Four screws raise and lower a tuning disc under a lid. They do not turn; a chain turns a nut on each. Design the nut. Heights count from the lid's top.

- Screw: M12 x 1.75, stainless steel. Its tip moves between 0 and 80, and its thread always reaches below -20.
- Lid: 20 thick, holding a ball bearing 17 x 35 x 10 from -10 to 0, with a 30 hole below.
- Sprocket: bore 20, from 16.65 to 41.65, teeth at 39. Its M5 set screw sits at 25.
- Bridge: a steel plate from 50 to 55 with a bore of 17, to steady the upper end.
- Load: the motor can push with 1350 N. If one screw jams, its nut takes it all.
- Service: occasional slow turning, in air.
- 40 a year.

Bronze is chosen because it runs on stainless steel without seizing. Every seat is round and on one axis, so the nut is turned.

The thread runs from -20 to 4. With the disc lowest, the screw's tip is level with the lid and, its chamfer taken off, 18.7 mm stays engaged. Flank pressure is then 1350 / (π × 10.9 × 0.95 × 18.7 / 1.75) = 4 MPa. Above the thread the bore opens to 13, so the screw passes freely.

From below, the outside follows its neighbours. A 16.4 lead-in slips through the bearing, a 17 seat holds it, and a 22 collar rests on its inner ring. The collar's top at 16.65 carries the sprocket on a 19.95 hub. Flats 18 across give the set screw a face to press on.

A 16.9 journal runs in the bridge, so the chain's pull is held on both sides. The shoulder under it stops 0.3 short of the plate, so it does not rub in normal running.

CAD program (CadQuery, mm):

```python
"""Lead nut. It turns, and the lead screw rises through it; z = 0 on the lid. From below: lead-in, bearing seat, collar, sprocket seat, journal in the bridge."""

import cadquery as cq

SIDES = (-1, 1)
SLIP = 0.05  # taken off the hub's diameter, and off the journal's radius
UPPER_TOP = 2000
LID_T = 20
LID_LIP = 5
LID_TOP = UPPER_TOP + LID_LIP
LEAD_D = 12
LEAD_BEARING = (17, 35, 10)  # bore, outside and width of bearing 6003
NUT_D, NUT_HUB_D, NUT_BORE, NUT_THREAD_L, NUT_FLATS, NUT_END_PLAY = 22, 20, 13, 24, (18, 22, 30), 0.3
CHAIN_Z = 2044
SPROCKET_T = 5.3
SPROCKET_L = 25
BRIDGE_H = 50
BRIDGE_T = 5
BRIDGE_BORE = 17


def turned(*profile):
    """Revolves (r, z) points about the z axis."""
    return cq.Workplane("XZ").polyline(profile).close().revolve(360, (0, 0, 0), (0, 1, 0))


def spanner_flats(across, z0, z1):
    return (
        cq.Workplane("XY", origin=(0, 0, z0))
        .pushPoints([(s * across * 3 / 4, 0) for s in SIDES])
        .rect(across / 2, 2 * across)
        .extrude(z1 - z0)
    )


seat, collar, hub, journal = LEAD_BEARING[0] / 2, NUT_D / 2, (NUT_HUB_D - SLIP) / 2, BRIDGE_BORE / 2 - SLIP
crest, step, shoulder, top = NUT_THREAD_L - LID_T, CHAIN_Z + SPROCKET_T / 2 - SPROCKET_L - LID_TOP, BRIDGE_H - NUT_END_PLAY, BRIDGE_H + BRIDGE_T + 1
nut = turned((LEAD_D / 2, -LID_T), (seat - 0.3, -LID_T), (seat - 0.3, -LEAD_BEARING[2] - 2), (seat, -LEAD_BEARING[2]), (seat, 0), (collar, 0), (collar, step), (hub, step), (hub, shoulder),
             (journal, shoulder), (journal, top - 1), (journal - 0.5, top), (NUT_BORE / 2, top), (NUT_BORE / 2, crest), (LEAD_D / 2, crest))
nut = nut.cut(spanner_flats(*NUT_FLATS))  # for the sprocket's set screw

result = nut
```
